- Lets the hot gas of three candles out of a lantern, and carries the whole lantern from its handle.
- Datum: the underside of the cap that closes the top, a tray 286 x 56 mm outside whose rim hangs 8.4 mm below the datum. The cap is joined to the chimney.
- The roof below slopes at 53 degrees on all four sides and is open 274 x 44 mm at its top. Its surface is 43.8 mm below the datum where it is 23 mm from the long centre line, or 138 mm from the middle at the ends.
- Two handle lugs, 15 mm wide, lie on flat upright end faces 276 mm apart.
- Gas outlet: at least 1,250 mm² below the cap's rim, facing sideways.
- Load: 90 N upward, half at each lug. Up to 100 °C.
- 1,000 a year.

Four needs meet here: flat ends for the lugs, a seat for the cap, a grip on the sloping roof, and holes. One folded collar of 0.6 mm DC01 covers them.

The collar is 276 x 46 mm outside. An 11 mm flange turned inward at the top takes the cap's spot welds. At the bottom, 5 mm feet splay out to the 53 degree slope and lap the roof, where they are tacked.

Each long wall has nine 10 mm holes, 31 mm apart: 18 x 78.5 = 1,414 mm². Their tops are 9 mm below the cap's rim, so the rim does not cover them, and they are far enough from the bends to stay round. The ends have no holes, which leaves the lugs plain sheet.

Holes are laser cut in the flat. Feet are folded first, then end walls, then long walls. The walls are about 43 mm deep and 45 mm apart inside, so as the second long wall comes up to 90 degrees, the edge of the first swings to within 2 mm of the punch's middle plane. A straight punch would be hit there; this bend takes a gooseneck punch whose throat clears that wall and its foot.

The part in FreeCAD (millimetres):

```python
"""Chimney. A collar with a flange on top for the cap, and feet that lap the roof."""

from math import cos, radians, sin, tan

import FreeCAD as App
import Part
from FreeCAD import Vector

T, R = 0.61, 0.8                            # thickness of the sheet, and inside radius of its bends
CORNER_GAP = 0.5
LENGTH = 388                                # the lantern's body, over its corner posts
DEPTH = 158
EAVE_Z = 303
OVERHANG = 5.5
SLOPE = 53
ROOF_D = DEPTH + 2 * OVERHANG
SIN, COS = sin(radians(SLOPE)), cos(radians(SLOPE))
CHIMNEY_L, CHIMNEY_FOOT = 276, 5
CHIMNEY_D = CHIMNEY_L - (LENGTH - DEPTH)    # all four roof faces slope alike
CHIMNEY_FLANGE, FLUE_R = 11, 3              # the flange that carries the cap, and its corners
VENTS, VENT_D, VENT_PITCH, VENT_Z = 9, 10, 31, 407
CAP_Z = 430


def roof_z(y, above):
    """Height at y of a plane that lies so far above the underside of the roof's long face."""
    return EAVE_Z + ((ROOF_D / 2 - y) * SIN + above) / COS


def folded(y, fold, length, t=T, r=R):
    """A strip that hangs at y and is folded outward to the roof's slope at the height fold."""
    half = radians(90 - SLOPE) / 2
    # centre of the bend, and the end of the strip's middle line
    cy, cz = y + r + t / 2, fold + (r + t / 2) * tan(half)
    ey, ez = y + CHIMNEY_FOOT * COS, fold - CHIMNEY_FOOT * SIN

    def point(py, pz):
        return Vector(-length / 2, py, pz)

    def on_bend(radius, angle):
        return point(cy - radius * cos(angle), cz - radius * sin(angle))

    outer = point(y - t / 2, cz)
    inner = point(y + t / 2, cz)
    outer_end = on_bend(r + t, 2 * half)
    inner_end = on_bend(r, 2 * half)
    profile = Part.Wire([
        Part.Arc(outer, on_bend(r + t, half), outer_end).toShape(),
        Part.makePolygon([
            outer_end,
            point(ey - t / 2 * SIN, ez - t / 2 * COS),
            point(ey + t / 2 * SIN, ez + t / 2 * COS),
            inner_end,
        ]),
        Part.Arc(inner_end, on_bend(r, half), inner).toShape(),
        Part.makePolygon([
            inner,
            point(y + t / 2, fold + 2 * r),
            point(y - t / 2, fold + 2 * r),
            outer,
        ]),
    ])
    return Part.Face(profile).extrude(Vector(length, 0, 0))


def block(length, width, height, x=0, y=0, top=0):
    """A box centred at x, y that hangs down from the height top."""
    return Part.makeBox(length, width, height, Vector(x - length / 2, y - width / 2, top - height))


def round_top(box, radius):
    """The box with the edges of its top face rounded."""
    middle = box.CenterOfMass.z
    edges = [e for e in box.Edges if all(v.Z > middle for v in e.Vertexes)]
    return box.makeFillet(radius, edges)


def tray(length, width, rim, t=T, r=R):
    """A plate, its top at z = 0, with four rims folded down and relieved corners."""
    body = round_top(block(length, width, rim), r + t)
    hollow = round_top(block(length - 2 * t, width - 2 * t, rim, top=-t), r)
    reliefs = []
    for sx in (-1, 1):
        for sy in (-1, 1):
            corner = block(
                r + t, r + t, r + t,
                sx * (length - r - t) / 2, sy * (width - r - t) / 2,
            )
            gap = block(
                t, CORNER_GAP, rim,
                sx * (length - t) / 2, sy * (width - 2 * t - CORNER_GAP) / 2,
            )
            reliefs += [corner, gap]
    body = body.cut(hollow)
    for relief in reliefs:
        body = body.cut(relief)
    return body


top = CAP_Z - T
fold = roof_z((CHIMNEY_D - T) / 2, 1.5 * T) - top
walls = ((0, CHIMNEY_D, CHIMNEY_L), (90, CHIMNEY_L, CHIMNEY_D - 2 * (T + CORNER_GAP)))

chimney = tray(CHIMNEY_L, CHIMNEY_D, -fold - 2 * R)
for angle, across, length in walls:
    foot = folded((across - T) / 2, fold, length)
    for turn in (angle, angle + 180):
        chimney = chimney.fuse(foot.rotated(Vector(0, 0, 0), Vector(0, 0, 1), turn))
chimney = chimney.removeSplitter()

flue = block(CHIMNEY_L - 2 * CHIMNEY_FLANGE, CHIMNEY_D - 2 * CHIMNEY_FLANGE, T)
flue = flue.makeFillet(
    FLUE_R,
    [e for e in flue.Edges if abs(e.Vertexes[0].Z - e.Vertexes[1].Z) > T / 2],
)
chimney = chimney.cut(flue)

for i in range(VENTS):
    x = (i - (VENTS - 1) / 2) * VENT_PITCH
    vent = Part.makeCylinder(
        VENT_D / 2, 2 * CHIMNEY_D, Vector(x, -CHIMNEY_D, VENT_Z - top), Vector(0, 1, 0)
    )
    chimney = chimney.cut(vent)

result = chimney.removeSplitter()
Part.show(result)
```
